- Large wheel of a toy quadcopter's rotor drive. Datum: rotor axis and the underside of the lower shaft bearing; depths count downward.
- Shaft: 3 mm, its last 4.4 mm knurled to 3.1 mm, ending at depth 4.8 mm.
- Shim: 4.2 mm across, 0.2 mm thick, against the bearing. Rotor lift of 2.6 N passes up through the wheel into it.
- Pinion: brass, 12 teeth, module 0.4, 20°, shift +0.3, axis 18.0 mm away, depth 0.7 to 4.9 mm.
- Housing: floor at depth 6 mm, side wall at radius 17 mm. Above the wheel, the motor's seat comes down to depth 0 and reaches in to radius 9.2 mm.
- Motor cooling air arrives through three 7 mm holes above, at radius 9.5 mm, and leaves through ten 3.6 mm holes in the floor, at radius 14.3 mm. The wheel must let it pass, and should help it.
- Ratio 6.5; 48 mN m at most; 4,300 rpm; no lubrication.
- Yearly need: 80,000.

Quiet running on brass without grease points to acetal, and the number needed to injection moulding. The ratio gives 78 teeth, and a shift of −0.3 matches the pinion at 18.0 mm.

The tooth force is 48 mN m / 15.6 mm = 3.1 N. Over a 3 mm face that is 3.1 / (3 × 0.4) = 2.6 MPa before the form factor, so the teeth are lightly loaded.

The web is only 1.3 mm thick. Six 5 mm holes in it let the air through, and six vanes between them drive it outward to the floor's holes. The vanes stop 0.6 mm below the datum.

The hub is 4.6 mm long and narrows to 4.2 mm across, so that it bears on the shim alone. Its 3.01 mm bore lets the knurl bite 0.045 mm a side. All teeth lie in one half of the mould, and the gate is on the hub's lower end, which helps to keep them round.

CAD program (CadQuery, mm):

```python
"""Main gear. The origin is on the rotor axis at the wheel's lower end, which is depth 4.8 mm; z points up."""

import math
import cadquery as cq

DRAFT = math.tan(math.radians(0.8))
CRUSH = 0.045
MODULE = 0.4
GEAR_TEETH = 78
SHIFT = 0.3
BACKLASH = 0.08
GEAR_WIDTH = 3
GEAR_HUB = 4.6
GEAR_WEB, GEAR_RIM, VANE, VANE_TOP, VANES = 1.3, 13.5, 0.9, 4.2, 6
KNURL = 3.1


def turned(profile):
    """A solid of revolution about z from (radius, z) points."""
    return cq.Workplane("XZ").polyline(profile).close().revolve(360, (0, 0, 0), (0, 1, 0))


def gear_outline(teeth, shift, backlash):
    """Involute teeth of 20 degrees, one of them on +x."""
    pitch, pressure = MODULE * teeth / 2, math.radians(20)
    base, root, tip = pitch * math.cos(pressure), pitch + MODULE * (shift - 1.25), pitch + MODULE * (shift + 1)
    middle = (root + tip) / 2
    thick = (MODULE * (math.pi / 2 + 2 * shift * math.tan(pressure)) - backlash) / (2 * pitch)

    def flank(radius, tooth, side):
        roll = math.acos(base / radius)
        angle = 2 * math.pi * tooth / teeth + side * (thick + math.tan(pressure) - pressure - math.tan(roll) + roll)
        return (radius * math.cos(angle), radius * math.sin(angle))

    outline = cq.Workplane("XY").moveTo(*flank(root, 0, -1))
    for tooth in range(teeth):
        if tooth:
            outline = outline.lineTo(*flank(root, tooth, -1))
        outline = (
            outline.threePointArc(flank(middle, tooth, -1), flank(tip, tooth, -1))
            .lineTo(*flank(tip, tooth, 1))
            .threePointArc(flank(middle, tooth, 1), flank(root, tooth, 1))
        )
    return outline.close()


r = KNURL / 2 - CRUSH
gear = gear_outline(GEAR_TEETH, -SHIFT, BACKLASH).extrude(GEAR_WIDTH)
gear = gear.cut(turned([(3.1, GEAR_WEB), (GEAR_RIM, GEAR_WEB), (GEAR_RIM + 0.1, GEAR_WIDTH), (3, GEAR_WIDTH)]))

# drafted vanes, VANE wide at the top
vane_root, vane_start, vane_end = GEAR_WEB - 0.5, 5.5, GEAR_RIM + 0.4
vane_height, vane_length = VANE_TOP - vane_root, vane_end - vane_start
spread = 2 * DRAFT * vane_height
vane = (
    cq.Workplane("XY", origin=((vane_start + vane_end) / 2, 0, vane_root))
    .rect(vane_length + spread, VANE + spread)
    .workplane(offset=vane_height)
    .rect(vane_length, VANE)
    .loft(ruled=True)
)
for k in range(VANES):
    gear = gear.union(vane.rotate((0, 0, 0), (0, 0, 1), (180 + 360 * k) / VANES))

gear = gear.union(
    turned([(0, GEAR_WIDTH), (3, GEAR_WIDTH), (2.95, GEAR_HUB - 0.6), (2.15, GEAR_HUB - 0.6), (2.1, GEAR_HUB), (0, GEAR_HUB)])
)
gear = gear.cut(turned([(0, 0), (r, 0), (r, GEAR_HUB - 0.2), (r + 0.2, GEAR_HUB), (0, GEAR_HUB)]))
gear = gear.cut(cq.Workplane("XY").polarArray(8.5, 0, 360, VANES).circle(2.5).extrude(GEAR_WIDTH))

result = gear
```
